A bar 30 mm wide and 70 mm high slides lengthwise in a guide 390 mm long, 32 mm wide and 80.72 mm high, and needs a bearing surface above and below that keeps it off the fillet welds in the guide's corners. With the bar run out, up to 22 kN presses on the upper surface near the guide's mouth, and the lower one is loaded near mid-length. Grease comes through the plate behind, from M6 nipples with 4 mm of thread, at mid-length below and 171 mm either side of it above; muddy water gets in, and 2,400 pieces are needed a year.

Height is tight: 80.72 - 70 leaves 10.72 mm for two strips and the play. Plate of 4.76 mm leaves 0.6 mm above and below the bar. I use laser-cut S355, whose rolled face is good enough for a slow, greased slide that moves only when the width is changed.

The strip is 22 mm wide in a 32 mm guide, so 5 mm remains at each side for the corner welds, and the bar rides clear above them. At 378 mm it stops 6 mm short of each end of the guide.

Three M6 holes, at the middle and at ±171 mm, make one piece serve above and below. The upper strip takes nipples at its ends and the lower one in its middle, where each is pressed when the bar is out. The 4 mm thread ends inside the 4.76 mm plate, so it can't touch the bar.

The model, in CadQuery:

```python
"""Slide strip. Carries a beam clear of the welds in the guide's corners. An upper strip is greased at its ends, a lower one in its middle"""

import cadquery as cq

T5 = 4.76
DECK_HALF = 195
NIPPLE_Y = 171
NIPPLE_TAP = 6
STRIP_W = 22
STRIP_HOLES = [(0, y) for y in (-NIPPLE_Y, 0, NIPPLE_Y)]

result = (
    cq.Workplane("XY")
    .box(STRIP_W, 2 * DECK_HALF - 12, T5, centered=(True, True, False))
    .edges("|Z")
    .fillet(3)
    .faces(">Z")
    .workplane(origin=(0, 0, T5))
    .pushPoints(STRIP_HOLES)
    .hole(NIPPLE_TAP)  # M6
)
```
